Stiffen the support of a front caster on a pallet carrier. The support is a 10 mm steel plate, 86 mm wide, that runs out from the frame's side rail. Past the caster it narrows to 40 mm and bends down, 157 mm from the rail, to a leg welded to the 6 mm base plate. Take the corner where the plate's top meets the rail's outer face as datum.

The rail rises 26 mm above the datum, and a cross member stands behind it in line with the plate's middle. The caster's centre is 73 mm out. Its four screws come up from below at 33 and 113 mm out, 30 mm either side of the middle. The caster pushes up with 2.6 kN at rest and up to 5.3 kN in braking with the pallet off centre, over 500,000 trips. A seam already runs along the corner. The floor of a tray hangs 37 mm above the plate. We need 2,000 a year.

The leg stands on thin plate, so its help is not counted on. At the rail the caster's moment is then at most 5.3 kN x 73 mm = 387 Nm. The bare plate has 86 x 10² / 6 = 1,430 mm³, so it would see up to 270 MPa at a weld, too much for this many trips.

An upright rib on the middle line turns the plate into a T. With 8 x 26 mm added, the plate's underside falls to about 45 MPa and the rib's top sees about 145 MPa, in compression. The rib's height is the rail's, so its thrust passes into the cross member behind.

It is laser-cut from 8 mm S355 and welded to plate and rail. It runs 120 mm out, past the outer screws. The top stays level for about 36 mm, where the moment is greatest, then slopes to a 5 mm toe, so the stiffness fades out instead of ending in a step. The inner corner is cut by 6 mm to clear the existing seam.

The model, in build123d:

```python
"""Caster gusset. Stands on the caster's plate in line with the cross member, and hands the caster's moment on to it.

Drawn lying on its side: from the datum, x runs out from the rail and y up from the plate; z is the thickness."""

from build123d import *

RAIL_FRONT_Z = 136
CROSS_T = 8
CASTER_H = 100
CASTER_PAD_T = 10
GUSSET_L = 120
GUSSET_FLAT = 40
GUSSET_TOE = 5


def outline(*corners, mode=Mode.ADD):
    """Draws a polygon in the open sketch; a corner (x, y, r) is rounded."""
    with BuildSketch(mode=Mode.PRIVATE) as shape:
        points = [c[:2] for c in corners]
        area = sum(a[0] * b[1] - a[1] * b[0] for a, b in zip(points, points[1:] + points[:1]))
        Polygon(*(points if area > 0 else points[::-1]), align=None)
        for x, y, r in (c for c in corners if len(c) == 3 and c[2]):
            fillet(shape.vertices().sort_by_distance((x, y, 0))[0], r)
    add(shape.sketch, mode=mode)


height = RAIL_FRONT_Z - CASTER_H - CASTER_PAD_T
with BuildPart() as gusset:
    with BuildSketch():
        snipe = 6  # clears the seam between plate and rail
        outline((snipe, 0), (GUSSET_L, 0), (GUSSET_L, GUSSET_TOE), (GUSSET_FLAT, height, 30), (0, height), (0, snipe))
    extrude(amount=CROSS_T)

result = gusset.part
```
